A toy robot's white ABS eye needs a black pupil that a child cannot pick off. The eye is a flat disc, 20.4 mm across and 2.8 mm thick, with a 4.12 mm hole through its centre; its front face and the hole's axis are the datum. Behind the disc lies a block, so nothing may stick out at the back. A moulding stub, up to 0.5 mm proud, stands on the front face 4.4 mm from the axis and has to disappear under the pupil. Indoor use, 60,000 a year at two per robot.

Cement joins ABS to ABS for good, so the pupil is moulded in black ABS. Its disc is 13.4 mm across and 1.6 mm thick, with the front edge rounded to 0.8 mm.

A 4.0 mm peg centres it in the hole and adds glued area. The peg is 2.6 mm long, 0.2 mm short of the eye's back. A 1.6 mm bore leaves it a 1.2 mm wall, so the front doesn't sink over it.

The back is hollowed by 0.3 mm inside a 0.8 mm rim, which gives the cement a room and keeps it from squeezing out. A ring groove goes down to 0.6 mm and clears the eye's stub at any angle, so the pupil needs no lining up. Its own gate is on the hidden end of the peg, where the stub is trimmed flush.

The part in CadQuery (millimetres):

```python
"""Pupil."""

import cadquery as cq

EDGE = 0.3
STUB = 0.5  # the most that the stub of a gate stands proud
EYE_THICK = 2.8
PUPIL_D = 13.4
PUPIL_THICK = 1.6
PUPIL_PEG = 4.0
EYE_GATE_R, PUPIL_RECESS = 4.4, STUB + 0.1  # the eye is gated under the pupil

pupil = cq.Workplane("XZ").circle(PUPIL_D / 2).extrude(PUPIL_THICK).faces("<Y").edges().fillet(0.8)
pupil = pupil.cut(cq.Workplane("XZ").circle((PUPIL_D - 1.6) / 2).extrude(EDGE))  # room for the cement
ring = [(EYE_GATE_R - 1.3, -EDGE), (EYE_GATE_R + 1.3, -EDGE), (EYE_GATE_R + 1, -PUPIL_RECESS), (EYE_GATE_R - 1, -PUPIL_RECESS)]
pupil = pupil.cut(cq.Workplane("XY").polyline(ring).close().revolve(360, (0, 0, 0), (0, 1, 0)))  # takes the stub of the eye's gate
peg = cq.Workplane("XZ", origin=(0, -EDGE, 0)).circle(PUPIL_PEG / 2).extrude(-(EYE_THICK - 0.2 + EDGE))
pupil = pupil.union(peg.faces(">Y").edges().chamfer(EDGE))
pupil = pupil.cut(cq.Workplane("XZ", origin=(0, EYE_THICK - 0.2, 0)).circle(1.6 / 2).extrude(EYE_THICK - 0.2))

result = pupil
```
